- Cover and control panel of a site robot's electrical box; splashes, dust, knocks. 300 a year.
- Datum: centre of the lid; x right, y forward, mm.
- It rests on an upright rim, 407 × 312 outside. A shoulder lies 10.5 below the rim's top. M3 nuts sit behind the rim, 4.5 below its top, at x 0 and ±193, front and rear. Along each row, foam tape 400 long, 6 high and 2 thick is stuck to the rim's outside.
- Emergency stop at (−130, 96.5) and selector at (130, 96.5): 22.3 holes.
- Aerial, M16, at (0, 110.5). Voltmeter cut-out 45 × 26 at (0, 64.5).
- Mains inlet box: M16 cable way at (−172, 21.5), M4 at 22 either side. Earth stud, M4, at (−172, 63.5).
- Two angle brackets, M4: (−140, −116.5), (−115, −142.5); (159, −38.5), (134, −12.5).
- Must come off for service and look good on a hire counter.

A shallow tray sheds splashes past the rim and needs no seal face on top. I fold it from 1.5 mm 304 sheet with a coloured mirror face, laser-cut under its film so the finish survives the shop.

Outside it measures 413 × 318 mm. That leaves 1.5 mm of play round the rim, enough for folding errors in both parts. Front and rear, the rim's foam tape fills it, squeezed from 2 mm to 1.5. The skirt is 10.5 mm deep overall, so it ends 1.5 mm above the shoulder and the lid bears on the rim alone.

The four skirts stop short at the corners, so the blank folds without welds that would burn the colour. Six M3 holes go through the front and rear skirts, 6 mm below the top. They are drilled after folding, because the bend would shift them.

The openings in the top are cut with the blank. Edges that show are broken by 0.2 mm for the hands that lift it.

The part in CadQuery (millimetres):

```python
"""Lid, drawn where it sits on the robot: x from the middle, y forward from the robot's rear, z up from the floor.

The lid's centre is at x = 0, y = 202.5; its top is at z = 366.
"""

import cadquery as cq

CLEAR = {3: 3.4, 4: 4.5, 5: 5.5, 6: 6.6, 8: 9}
BRUSHED = 0.2

BOX_HALF = 225
BOX_REAR = 25
BOX_FRONT = 380
BOX_MID = (BOX_REAR + BOX_FRONT) / 2
RIM = 20
LID_TOP = 366
LID_SKIRT = 10.5
LID_T = 1.5
LID_SCREW_XS = (-193, 0, 193)
LID_SCREW_Z = 360
LID_EARTH_AT = (-172, 266)
STOP_AT, SELECTOR_AT, AERIAL_AT, METER_AT, INLET_AT = (-130, 299), (130, 299), (0, 313), (0, 267), (-172, 196)
PANEL_HOLE, METER_CUT = 22.3, (45, 26)  # standard holes for 22 mm controls and a 48 x 29 meter
INLET_FEET = [(-22, 28), (22, 28)]
BRACKET_HOLES = [(12, 38), (37, 12)]
BRACKETS = [cq.Location((-152, 48, LID_TOP)), cq.Location((171, 202, LID_TOP), (0, 0, 180))]
LID_SCREWS = [(x, LID_SCREW_Z) for x in LID_SCREW_XS]
BRACKET_SCREWS = [(place * cq.Location((x, y, 0))).toTuple()[0][:2] for place in BRACKETS for x, y in BRACKET_HOLES]
INLET_FOOT_SCREWS = [(INLET_AT[0] + x, INLET_AT[1] + y) for x, y in INLET_FEET]

half, deep, low = BOX_HALF - RIM + LID_T, BOX_MID - BOX_REAR - RIM + LID_T, LID_TOP - LID_SKIRT


def folded(middle, reach, t):
    """The section of a sheet with a skirt down each side, bent at a radius of its thickness."""
    right, left, under = middle + reach, middle - reach, LID_TOP - t
    near = [cq.Vector(*p) for p in [(right, low), (right, LID_TOP), (left, LID_TOP), (left, low)]]
    far = [cq.Vector(*p) for p in [(right - t, low), (right - t, under), (left + t, under), (left + t, low)]]
    section = cq.Face.makeFromWires(cq.Wire.makePolygon([*near, *far[::-1]], close=True))
    for k in (1, 2):
        for corner, radius in ((near[k], 2 * t), (far[k], t)):
            vertex = min(section.Vertices(), key=lambda v: (v.Center() - corner).Length)
            section = section.fillet2D(radius, [vertex])
    return section


def sheet(plane, section, length):
    """A section drawn on a plane and extruded both ways."""
    face = section.moved(plane.location)
    ahead = cq.Solid.extrudeLinear(face, plane.zDir * length)
    behind = cq.Solid.extrudeLinear(face, plane.zDir * -length)
    return cq.Workplane(obj=behind).union(cq.Workplane(obj=ahead))


def break_edges(body):
    """Breaks a sheet's cut edges on the side that shows: its top face, and all that the bends lead on to."""
    faces = body.faces().vals()
    side, cut = [body.faces(">Z").val()], []
    for face in side:
        for edge in face.Edges():
            other = next(f for f in faces if not f.isSame(face) and any(edge.isSame(e) for e in f.Edges()))
            middle = edge.positionAt(0.5)
            if other.normalAt(middle).dot(face.normalAt(middle)) < 0.99:
                cut.append(edge)
            elif not any(other.isSame(f) for f in side):
                side.append(other)
    return body.newObject(cut).chamfer(BRUSHED)


lid = sheet(cq.Plane.named("XZ", (0, BOX_MID, 0)), folded(0, half, LID_T), deep - 2 * LID_T)
lid = lid.union(sheet(cq.Plane.named("YZ"), folded(BOX_MID, deep, LID_T), half - 2 * LID_T))
lid = break_edges(lid)

# screw holes through both the rear and the front skirt
lid = (
    lid.copyWorkplane(cq.Workplane("XZ", origin=(0, BOX_MID - deep, 0)))
    .pushPoints(LID_SCREWS)
    .hole(CLEAR[3])
)

# holes in the top
lid = (
    lid.copyWorkplane(cq.Workplane("XY", origin=(0, 0, LID_TOP)))
    .pushPoints([STOP_AT, SELECTOR_AT])
    .hole(PANEL_HOLE)
    .pushPoints([AERIAL_AT, (INLET_AT[0], INLET_AT[1] + 28)])
    .hole(16.2)
    .pushPoints(BRACKET_SCREWS + INLET_FOOT_SCREWS + [LID_EARTH_AT])
    .hole(CLEAR[4])
)

meter = (
    cq.Workplane("XY", origin=(*METER_AT, LID_TOP - LID_T))
    .rect(*METER_CUT)
    .extrude(LID_T)
    .edges("|Z")
    .fillet(0.5)
)

result = lid.cut(meter)
```
